- Closes the upper half of a bearing seat at the end of a lead screw, and shields the turning parts beyond it.
- Datum: rear face of the bearing block x 0; screw axis y 0, z 0, which is also the joint plane. The block is 12 mm long and 35 mm wide.
- Bearing: 16 mm diameter, from x 4.5 to 9.5.
- M3 screws into the block at x 6, y ±12.5.
- An M6 lock nut turns at x 9.5 to 14.7; the screw ends at x 16.5. A fixed nose lies below z −6.7 there, and a key stands at x 19.6.
- A guard bar, 4 × 24 × 8.4 mm, stands against the block's rear face with its top at z −8.3. It must not move away from the block.
- Fixed walls stand beside the bar at y ±12.3, up to z −7.5. A fixed cover over the screw ends at x −6.65.
- Thrust is up to 82 N one way and 50 N the other.
- 60 a year.

Three jobs meet at this end of the screw: clamping the bearing, covering the nut and holding the guard bar. One printed PLA piece does all three.

The body matches the block, 12 × 35 mm, and is 10.5 mm high. Its half seat has a shoulder of 14 mm bore on each side of the bearing, so the outer ring is held against thrust both ways and the inner ring stays free. Two M3 screws pass through 3.4 mm holes.

A hood runs 6.5 mm forward over the lock nut. Its 1.4 mm end wall stands about 0.7 mm beyond the screw's tip, and it reaches down to 0.3 mm above the nose, so no finger or thread gets in.

Two hooks hang from the rear. They drop behind the guard bar as the cap goes on and overlap it by 2.2 mm, with no extra fastener.

The cap is printed on its top. Seat, hood and hooks then all grow upward without support.

The part in FreeCAD (millimetres):

```python
"""Bearing cap, as it stands on its actuator: the brief's datum lies at x 154.55, y 0, z 19.5 here."""

import FreeCAD as App
import Part
from FreeCAD import Vector

FIT = 0.3
SNUG = 0.15
STROKES = {"A": 50, "B": 60, "C": 40}  # of the carriage on the screw, in three actuators, between its two limit switches
OVERRUN = 1  # from where a switch trips to the stop behind it
TRAVEL = {name: stroke + 2 * OVERRUN for name, stroke in STROKES.items()}
SCREW_Z = 19.5
WIRE_Z = 7
BEARING_D = 16
BEARING_W = 5
SHOULDER_D = 14
CARRIAGE_X = 30
CARRIAGE_L = 24
LIMITERS = 6
LIMITER_T = 4
LIMITER_W = 24
LIMITER_H = 8.4
LIMITER_SHUT = 6
FINGER_T, FINGER_W = 2.2, 2.6  # thickness and width of the hooks; a "limiter" is a guard bar, and the cap holds the last of six
GUIDE_PIN_D = 2
PILLOW_L = 12
PILLOW_HALF = 17.5
SHOULDER_L = 2.5
CAP_TOP = 30
CAP_SCREW_Y = 12.5
HOOD_L, HOOD_HALF, HOOD_T = 6.5, 8.2, 1.4  # over the lock nut and the end of the screw
NOSE_H = 12.8
COVER_Z = 27.2
LIMITER_OPEN = LIMITER_SHUT + max(TRAVEL.values()) / (LIMITERS - 1)
LIMITER_X = [CARRIAGE_X + CARRIAGE_L + SNUG / 2 + k * LIMITER_OPEN + FINGER_T * ((k > 0) + (k == LIMITERS - 1)) for k in range(LIMITERS)]
PILLOW_X = LIMITER_X[-1] + LIMITER_T + SNUG / 2
HOOK_X = LIMITER_X[-1] - SNUG / 2 - FINGER_T
BEARING_X = PILLOW_X + PILLOW_L - SHOULDER_L - BEARING_W
CLEARANCE = {3: 3.4, 6: 6.8}


def span(x, y, z):
    """A box between two values on each axis."""
    return Part.makeBox(abs(x[1] - x[0]), abs(y[1] - y[0]), abs(z[1] - z[0]), Vector(min(x), min(y), min(z)))


def rod(start, axis, d, length):
    """A cylinder from start along axis."""
    return Part.makeCylinder(d / 2, length, Vector(*start), Vector(*axis))


def bearing_seat():
    # drawn towards -x, which keeps the cylinders' seams below the cap
    return [
        rod((BEARING_X + BEARING_W + SNUG / 2, 0, SCREW_Z), (-1, 0, 0), BEARING_D, BEARING_W + SNUG),
        rod((PILLOW_X + PILLOW_L + 1, 0, SCREW_Z), (-1, 0, 0), SHOULDER_D, PILLOW_L + 2),
    ]


end, inside = PILLOW_X + PILLOW_L, HOOD_HALF - HOOD_T
cap = span((PILLOW_X, end), (-PILLOW_HALF, PILLOW_HALF), (SCREW_Z, CAP_TOP))
cap = cap.makeChamfer(1, [e for e in cap.Edges if e.BoundBox.ZLength > 1])
for tool in bearing_seat():
    cap = cap.cut(tool)
cap = cap.multiFuse([
    span((end, end + HOOD_L), (-HOOD_HALF, HOOD_HALF), (SCREW_Z, CAP_TOP)),
    span((end + FIT, end + HOOD_L), (-HOOD_HALF, HOOD_HALF), (NOSE_H + FIT, SCREW_Z)),
])
cap = cap.cut(span((end, end + HOOD_L - HOOD_T), (-inside, inside), (NOSE_H, SCREW_Z + SHOULDER_D / 2 + FIT)))
cap = cap.fuse(span((HOOK_X, PILLOW_X), (-LIMITER_W / 2, LIMITER_W / 2), (COVER_Z, CAP_TOP)))
for side in (-1, 1):
    across = (side * (LIMITER_W / 2 - FINGER_W), side * LIMITER_W / 2)
    cap = cap.multiFuse([
        span((HOOK_X, PILLOW_X), across, (WIRE_Z + LIMITER_H / 2 + SNUG, CAP_TOP)),
        span((HOOK_X, HOOK_X + FINGER_T), across, (WIRE_Z + GUIDE_PIN_D, CAP_TOP)),
    ])
    cap = cap.cut(rod((PILLOW_X + PILLOW_L / 2, side * CAP_SCREW_Y, CAP_TOP), (0, 0, -1), CLEARANCE[3], CAP_TOP - SCREW_Z))

result = cap.removeSplitter()
Part.show(result)
```
